Where four lines enter a robot's forearm they must be held fast, so that the bending at the elbow doesn't pull on them further along, and the cast opening has to be closed round them. The opening is 44 × 52 mm with 14 mm corners; from its centre, along the 52 mm side, the lines stand at -19, -7.5, 4 and 17 mm and are 8, 7, 8 and 10 mm thick. Steel bars on both faces, drawn together by M5 screws at 13 mm to each side and 11 mm up and down, can squeeze the piece by 1 mm; the lines come with their plugs on, grease and cleaning water reach it, and 300 are needed a year.

One block of rubber can grip and seal at once if it is squeezed and has nowhere to go but against the lines and the opening. I take 8 mm nitrile sheet, which stands grease. The bars press it to 7 mm, 12.5%, and it swells sideways.

The block is 46 × 54 mm with 15 mm corners, 2 mm over the opening each way, so it already sits tight in a rough cast hole. The line holes have the lines' own diameters, so the squeeze turns straight into grip. The webs between them are 4 mm wide. Four 5.5 mm holes pass the screws.

No plug would go through closed line holes. So the block is slit with a knife along its middle, in from the short edge beside the 10 mm hole and on through the three webs, and the lines go in sideways, the 8 mm one at the far end first. The slit ends in that hole, and the 4 mm of rubber beyond it keep the block in one piece. The squeeze then shuts the slit.

The rest is a flat outline with round holes, so a simple steel-rule die cuts it from sheet, before the knife. A moulded block would need a mould for only 300 a year.

CAD program (OpenSCAD, mm):

```openscad
// Forearm cable clamp.

$fn = 96;

RUBBER_GRIP = 2;
CLEAR = 5.5;  // M5
ARM_RUBBER = 8;
SLIT = 0.2;  // a knife's cut from the edge through all the line holes; it takes no rubber away, and is drawn open to show
BARS = [[-13, 0], [13, 0]];
BAR_HOLES = [[0, -11], [0, 11]];
ARM_LANES = [[-19, 8], [-7.5, 7], [4, 8], [17, 10]];  // place and size of the four that go on to the wrist
WAY_IN = [44, 52];
WAY_IN_RADIUS = 14;
eps = 1;

module centred(size, radius) {
    offset(r = radius)
        square([size[0] - 2 * radius, size[1] - 2 * radius], center = true);
}

module hole(at, d) {
    translate([at[0], at[1], -eps])
        cylinder(d = d, h = ARM_RUBBER + 2 * eps);
}

module forearm_clamp() {
    difference() {
        linear_extrude(ARM_RUBBER)
            centred([for (v = WAY_IN) v + RUBBER_GRIP], WAY_IN_RADIUS + RUBBER_GRIP / 2);

        for (lane = ARM_LANES)
            hole([0, lane[0]], lane[1]);

        for (bar = BARS, at = BAR_HOLES)
            hole(bar + at, CLEAR);

        translate([-SLIT / 2, ARM_LANES[0][0], -eps])
            cube([SLIT, WAY_IN[1] - ARM_LANES[0][0], ARM_RUBBER + 2 * eps]);
    }
}

forearm_clamp();
```
